- Holds a disc magnet, 6 mm across and 3 mm thick, on the end of a wind vane's shaft, above a Hall encoder. The magnet must stay within 0.5 mm of the axis.
- Datum: the shaft's lower shoulder, 3.6 mm across, z = 0. An M3 stub runs down from it for 6.5 mm.
- The magnet's lower face must lie at z = -15.6.
- A bearing starts at z = 0.4. Its inner ring is 6.9 mm across and turns with the shaft; its outer ring stands still. If a press fit lets go, this part must catch the rotor there without braking it.
- The housing's bore around it is 13.2 mm.
- During assembly the fitter holds the shaft still by this part, from below.
- Damp air, -30 to 50 °C. Quantity: 8,000 a year.

Brass suits a part that must not disturb the magnet, and it turns quickly. Hexagon bar of 8 mm across flats gives the fitter a grip for a socket spanner with no milling. Its 9.2 mm corners clear the 13.2 mm bore.

The part is 15.6 mm long, which puts the magnet's face at the required height. The upper face and the M3 thread are cut in one chucking, so the holder seats square and the magnet runs true. The thread is 8 mm deep, so the 6.5 mm stub cannot bottom before the shoulder seats. A drop of low-strength threadlocker keeps the holder from working loose, which would shift the magnet's angle to the vane and in time lose the catch. A spanner still undoes it.

The upper end is chamfered to 6.4 mm. If the rotor lifts, it meets only the bearing's 6.9 mm inner ring.

The pocket is 6.15 mm across and 3 mm deep. The magnet sits flush, and the 0.15 mm of play for glue keeps it well within 0.5 mm of the axis.

The model, in CadQuery:

```python
"""Magnet holder. Screwed up to the shaft's shoulder, it is also the nut that keeps the rotor from lifting out.

Here z = 0 is the holder's lower face, flush with the magnet's; the shaft's shoulder, the brief's datum, is at z = HOLDER_H.
"""

import math

import cadquery as cq

LOWER_BEARING = (13, 5, 6.9)  # 624
MAGNET_D, MAGNET_H = 6, 3
BODY_H = 62
SPIGOT_H = 54
LOWER_STEP = 21
BOSS_DROP = 3.5
STUB_D = 3
STUB_PITCH = 0.5
GLUE_GAP, END_PLAY = 0.15, 0.4
MAGNET_GAP = 3.5  # from the board's top face; the chip takes 1.75 of it
LOWER_BEARING_Z = BODY_H + LOWER_STEP - LOWER_BEARING[1]
SHAFT_Z, HOLDER_Z = BODY_H + SPIGOT_H, BODY_H - BOSS_DROP + MAGNET_GAP  # heights in the whole sensor, from the underside of its housing
JOURNAL_L = SHAFT_Z - LOWER_BEARING_Z + END_PLAY
HOLDER_H = SHAFT_Z - JOURNAL_L - HOLDER_Z
HOLDER_AF, HOLDER_THREAD = 8, 8  # hexagon, for a socket spanner
HOLDER_FOOT, HOLDER_NOSE = 7.8, 6.4  # the end faces; the nose meets the inner ring only

# turned envelope: 45 degree chamfers at both ends, clear of the hexagon in between
envelope = (
    cq.Workplane("XZ")
    .polyline(
        [
            (0, 0),
            (HOLDER_FOOT / 2, 0),
            (HOLDER_AF, HOLDER_AF - HOLDER_FOOT / 2),
            (HOLDER_AF, HOLDER_H - HOLDER_AF + HOLDER_NOSE / 2),
            (HOLDER_NOSE / 2, HOLDER_H),
            (0, HOLDER_H),
        ]
    )
    .close()
    .revolve(360, (0, 0), (0, 1))
)

holder = (
    cq.Workplane("XY")
    .polygon(6, HOLDER_AF / math.cos(math.pi / 6))
    .extrude(HOLDER_H)
    .intersect(envelope)
    .faces(">Z")
    .workplane(origin=(0, 0, HOLDER_H))
    .hole(STUB_D - STUB_PITCH)
    .faces(">Z")
    .workplane(origin=(0, 0, HOLDER_H))
    .hole(STUB_D, HOLDER_THREAD)
    .faces("<Z")
    .workplane(origin=(0, 0, 0))
    .hole(MAGNET_D + GLUE_GAP, MAGNET_H)
)

result = holder
```
